Under a racing quadcopter's four arm roots lies a plate that clamps them from below and carries the battery on a 12 mm strap. From its centre, M3 corner screws enter at ±16.5, ±32 mm, and the roots run inward from them at 45 degrees, with hollows underneath that must drain, 3 to 17 mm from each screw; two M3 x 10 screws enter at 0, ±20 mm and should just fill nuts whose far ends lie 8.5 mm above this plate's upper face. All heads are 5.7 mm across. Board screws sit above the plate on squares of 30.5 and 20 mm and must pass it, head and key, with the frame assembled. A hard landing presses one root's inner end down with about 310 N. It works outdoors, must be light, and 500 are needed a year.

The plate is flat and full of openings, so a laser cuts it to size from 2 mm 7075-T6. Screw holes, spot faces and lead-ins then follow from the underside alone, and it is anodised. The battery's strap bends round the plate's two long sides, whose edges could chafe it through if they stayed as sharp as the laser leaves them. Before anodising, a cutter therefore rounds these edges by 0.5 mm, above and below, and runs on round the slots beside them. For the upper edges the plate is turned over once.

The M3 x 10 screws may have only 10 − 8.5 = 1.5 mm under their heads, so spot faces 0.5 mm deep sink them. Four slots, at least 6.2 mm wide, run diagonally outward under the board holes. One slot serves a hole of each square and passes the 5.7 mm head.

Under each root runs a leg at least 10 mm wide, with a window of 13 x 6 mm that starts 4 mm from the corner screw. It drains the root's hollow and leaves at least 2 mm of metal on either side. A window in each side wing saves more weight. The spine between the wings stays solid, at least 8 mm wide, to take the body's twist.

The part in FreeCAD (millimetres):

```python
"""Bottom plate. Z runs up from the middle of its underside, so its upper face is at Z = 2; Y points forward."""

import math
import FreeCAD as App
import Part
from FreeCAD import Vector

CORNER_X, CORNER_Y = 16.5, 32  # corner screws and standoffs
ARM_ANGLE = 45
CENTRE_SCREW_Y = 20  # one screw between the two roots of each pair of arms
SCREW_HOLE = 3.2  # M3, close fit
HOLE_LEAD_IN = 0.3  # where a frame screw enters a piece
STACK_SQUARES = (30.5, 20)  # standard M3 patterns of flight controller and motor controller
EAR_R = 5
BOTTOM_T, BOTTOM_W = 2, 33
BOTTOM_WAIST_R = 11
BOTTOM_END_Y, BOTTOM_END_R = 28, 10  # floor of the hollow at each end
SPOT_FACE_D, SPOT_FACE_DEPTH = 6.2, 0.5  # sinks a centre screw until it fills its nut
KEY_SLOT = 6.2  # four slots pass the M3 screws of both board stacks, head and all, and their key
WING_R = 1  # the front slots open into the notch of each side
STRAP_EDGE_R = 0.5  # the battery's strap bends round the long sides; the rounding runs on round the slots
WING_WINDOW = [(14.3, 4.7, 1.5), (6.5, 4.7, 3), (3.3, 0, 4)]  # one half; the spine between the two stays solid and takes the body's twist
LEG_WINDOW, LEG_WINDOW_AT = (13, 6), 10.5  # along each arm, which it drains: long, wide; middle from the corner screw
CORNERS = [(sx * CORNER_X, sy * CORNER_Y) for sy in (1, -1) for sx in (-1, 1)]  # front left, front right, rear left, rear right
CENTRES = [(0, CENTRE_SCREW_Y), (0, -CENTRE_SCREW_Y)]
STACK_HOLES = [(sx * a / 2, sy * a / 2) for a in STACK_SQUARES for sx, sy in ((-1, 1), (1, 1), (1, -1), (-1, -1))]
SIN, COS = math.sin(math.radians(ARM_ANGLE)), math.cos(math.radians(ARM_ANGLE))


def heading(x, y):
    """The direction of the arm at that corner."""
    return Vector(math.copysign(COS, x), math.copysign(SIN, y), 0)


def corners_at(shape, points):
    """The plate's upright edges at the points."""
    middles = [Vector(x, y, BOTTOM_T / 2) for x, y in points]
    return [e for e in shape.Edges if any((e.CenterOfMass - m).Length < 0.01 for m in middles)]


def both_halves(half):
    """The corners of one half of an outline, and their mirror images about X."""
    return half + [(x, -y, r) for x, y, r in reversed(half) if y]


def prism(edges):
    """The outline, as thick as the plate."""
    return Part.Face(Part.Wire(edges)).extrude(Vector(0, 0, BOTTOM_T))


def slot(start, end, width):
    """A slot between the centres of its two round ends."""
    along = (end - start).normalize() * (width / 2)
    across = Vector(-along.y, along.x, 0)
    return prism([
        Part.LineSegment(start - across, end - across).toShape(),
        Part.Arc(end - across, end + along, end + across).toShape(),
        Part.LineSegment(end + across, start + across).toShape(),
        Part.Arc(start + across, start - along, start - across).toShape(),
    ])


def rounded_prism(corners):
    """A prism on a list of corners: x, y, radius."""
    points = [Vector(x, y, 0) for x, y, r in corners]
    arcs = []
    for i, (x, y, r) in enumerate(corners):
        p = points[i]
        a = (points[i - 1] - p).normalize()
        b = (points[(i + 1) % len(points)] - p).normalize()
        half = a.getAngle(b) / 2
        reach = r / math.tan(half)
        middle = p + (a + b).normalize() * (r / math.sin(half) - r)
        arcs.append((p + a * reach, middle, p + b * reach))
    edges = []
    for i, arc in enumerate(arcs):
        edges.append(Part.Arc(*arc).toShape())
        edges.append(Part.LineSegment(arc[2], arcs[(i + 1) % len(arcs)][0]).toShape())
    return prism(edges)


def front_slot(x, y):
    """A key slot that is open towards the notch of its side."""
    r = KEY_SLOT / 2
    side = math.copysign(1, x)
    s = r * math.sqrt(0.5)
    start, end = Vector(x, y - r, 0), Vector(x - side * s, y + s, 0)
    arc = Part.Arc(start, Vector(x - side * r, y, 0), end).toShape()
    rest = Part.makePolygon([end, end + Vector(x, y, 0), Vector(2 * x, y - r, 0), start])
    return prism([arc] + rest.Edges)


def bottom_body():
    """A waisted plate with an ear under each arm."""
    side_y = CORNER_Y - (EAR_R + (CORNER_X - BOTTOM_W / 2) * SIN) / COS
    end_x = CORNER_X - (EAR_R + (CORNER_Y - BOTTOM_END_Y) * COS) / SIN
    body = Part.makeBox(BOTTOM_W, 2 * BOTTOM_END_Y, BOTTOM_T, Vector(-BOTTOM_W / 2, -BOTTOM_END_Y, 0))
    ears = []
    for x, y in CORNERS:
        corner = Vector(x, y, 0)
        ears.append(slot(corner - heading(x, y) * (4 * EAR_R), corner, 2 * EAR_R))
    body = body.multiFuse(ears).removeSplitter()
    for (x, y), r in (((BOTTOM_W / 2, side_y), BOTTOM_WAIST_R), ((end_x, BOTTOM_END_Y), BOTTOM_END_R)):
        body = body.makeFillet(r, corners_at(body, [(sx * x, sy * y) for sx in (1, -1) for sy in (1, -1)]))
    for x, y in STACK_HOLES[4:6]:
        body = body.cut(front_slot(x, y))
    for x, y in STACK_HOLES[6:]:
        body = body.cut(slot(Vector(x, y, 0), Vector(3 * x, 3 * y, 0), KEY_SLOT))
    wing_front = STACK_SQUARES[1] / 2 - KEY_SLOT / 2
    wing_rear = KEY_SLOT / 2 * math.sqrt(2) - BOTTOM_W / 2
    wings = [(sx * BOTTOM_W / 2, y) for sx in (1, -1) for y in (wing_front, wing_rear)]
    return body.makeFillet(WING_R, corners_at(body, wings))


def bottom_windows():
    windows = [rounded_prism([(side * x, y, r) for x, y, r in both_halves(WING_WINDOW)]) for side in (1, -1)]
    length, width = LEG_WINDOW
    for x, y in CORNERS:
        middle = Vector(x, y, 0) - heading(x, y) * LEG_WINDOW_AT
        reach = heading(x, y) * ((length - width) / 2)
        windows.append(slot(middle - reach, middle + reach, width))
    return windows


plate = bottom_body()
strap_edges = [
    e for e in plate.Edges
    if abs(abs(e.CenterOfMass.x) - BOTTOM_W / 2) < 0.001
    and abs(abs(e.CenterOfMass.z - BOTTOM_T / 2) - BOTTOM_T / 2) < 0.001
]
plate = plate.makeFillet(STRAP_EDGE_R, strap_edges)
for window in bottom_windows():
    plate = plate.cut(window)
for x, y in CENTRES:
    plate = plate.cut(Part.makeCylinder(SPOT_FACE_D / 2, SPOT_FACE_DEPTH, Vector(x, y, 0)))
for points, z in ((CORNERS, 0), (CENTRES, SPOT_FACE_DEPTH)):
    for x, y in points:
        plate = plate.cut(Part.makeCylinder(SCREW_HOLE / 2, BOTTOM_T, Vector(x, y, 0)))
        plate = plate.cut(Part.makeCone(SCREW_HOLE / 2 + HOLE_LEAD_IN, SCREW_HOLE / 2, HOLE_LEAD_IN, Vector(x, y, z)))

result = plate
Part.show(result)
```
